Between a robot's hollow shaft and its suction head we need a tubular body. Datum: the shaft's lower end, z = 0, pointing down as minus.

The shaft is 20 mm across with a 14 mm bore. It has a flat 1 mm deep on one side, from its end up to z = 21. Two 6 mm air tubes come down the bore side by side, 6.2 mm between centres. The suction head has a 24.96 mm spigot, 8 mm long. On it stand two tube fittings, 10 mm across and 16 mm high, 11 mm between centres. The head should hang at least 60 mm below the shaft, to reach into trays.

The shaft may press with 150 N. It also turns at up to 2,400°/s, so the body must be slim, light and true. Users take it off with a hex key. Factory air, 5 to 40 °C. One per robot, 1,500 a year.

A round part with stepped bores is lathe work. 6061 bar keeps it light, and anodising protects it from handling.

The outside is 32 mm across and 92 mm long. At the top a 20 mm socket takes 24 mm of shaft. Its floor is a step down to 16 mm, on which the shaft's end rests, so the 150 N goes through the step and not through the screws. Two M5 set screws, 7 and 17 mm above the shaft's end, bear on the flat and stop rotation. The wall there is 6 mm, which gives them enough thread.

The 16 mm passage lets both tubes through; side by side they need 12.2 mm. Below, a 25 mm chamber, 34 mm high, takes the head's spigot and fittings. Together those fill 24 mm, so 10 mm is left for the tubes to spread to the fittings. A cone joins passage and chamber.

One M3 set screw near the lower end holds the head. The body ends 68 mm below the shaft.

CAD program (build123d, mm):

```python
"""Tool body. Here z = 0 is its own lower end; the shaft's lower end, the brief's datum, is at z = 68."""

import math
from typing import NamedTuple
from build123d import *

BELOW = (Align.CENTER, Align.CENTER, Align.MAX)
PITCH = {3: 0.5, 4: 0.7, 5: 0.8, 6: 1.0, 8: 1.25, 10: 1.0}  # coarse, but M10 x 1


class Holes(NamedTuple):
    """A pattern of like holes: their mouths, the way they open, and their sizes."""
    at: list
    out: tuple
    d: float
    depth: float
    kind: str = "drilled"  # drilled, reamed, tapped, or blind (tapped, with a floor)
    sunk_d: float = 0
    sunk: float = 0


LEAD_IN = 0.5
SHAFT_D = 20
TIP_LENGTH = 24
TOOL_D, TOOL_LENGTH, TOOL_ROOM_D, TOOL_ROOM, TOOL_WAY = 32, 92, 25, 34, 16
TOOL_SHAFT_HOLES = Holes([(TOOL_D / 2, 0, TOOL_LENGTH - z) for z in (7, 17)], (1, 0, 0), 5, 7, "tapped")
TOOL_NOSE_HOLES = Holes([(TOOL_D / 2, 0, 4)], (1, 0, 0), 3, 4.5, "tapped")


def seats(holes, lift=0):
    """Where the heads of a pattern's screws bear, lift above the floor of any counterbore."""
    return [Plane(origin=Vector(p) + Vector(holes.out) * (lift - holes.sunk), z_dir=holes.out).location for p in holes.at]


def drill(*patterns):
    """Cuts patterns of holes into the part being built. Threads are plain, at their major diameter."""
    for holes in patterns:
        with Locations(*seats(holes, holes.sunk)):
            Cylinder(holes.d / 2, holes.depth, align=BELOW, mode=Mode.SUBTRACT)
            if holes.kind == "blind":
                Cylinder((holes.d - PITCH[holes.d]) / 2, holes.depth + 2 * PITCH[holes.d], align=BELOW, mode=Mode.SUBTRACT)
            if holes.sunk:
                Cylinder(holes.sunk_d / 2, holes.sunk, align=BELOW, mode=Mode.SUBTRACT)


def contour(*points):
    """Corners (r, z) of a turned outline; a third number is the chamfer there."""
    out = []
    for k, p in enumerate(points):
        if len(p) == 2:
            out.append(p)
            continue
        for q in (points[k - 1], points[(k + 1) % len(points)]):
            f = p[2] / math.dist(p[:2], q[:2])
            out.append((p[0] + (q[0] - p[0]) * f, p[1] + (q[1] - p[1]) * f))
    return out


def section(points):
    """Half of a round piece's section, to revolve about z."""
    return Face(Wire.make_polygon([(r, 0, z) for r, z in points]))


TOOL_OUTSIDE = contour((TOOL_ROOM_D / 2 + LEAD_IN, 0), (TOOL_D / 2, 0, LEAD_IN), (TOOL_D / 2, TOOL_LENGTH, 1), (SHAFT_D / 2 + LEAD_IN, TOOL_LENGTH))
TOOL_SOCKET = [(SHAFT_D / 2, TOOL_LENGTH - LEAD_IN), (SHAFT_D / 2, TOOL_LENGTH - TIP_LENGTH), (TOOL_WAY / 2, TOOL_LENGTH - TIP_LENGTH)]  # for the 20 mm shaft
TOOL_CHAMBER = [(TOOL_WAY / 2, TOOL_ROOM + 5), (TOOL_ROOM_D / 2, TOOL_ROOM), (TOOL_ROOM_D / 2, LEAD_IN)]

with BuildPart() as body:
    revolve(section(TOOL_OUTSIDE + TOOL_SOCKET + TOOL_CHAMBER), Axis.Z)
    drill(TOOL_SHAFT_HOLES, TOOL_NOSE_HOLES)

result = body.part
```
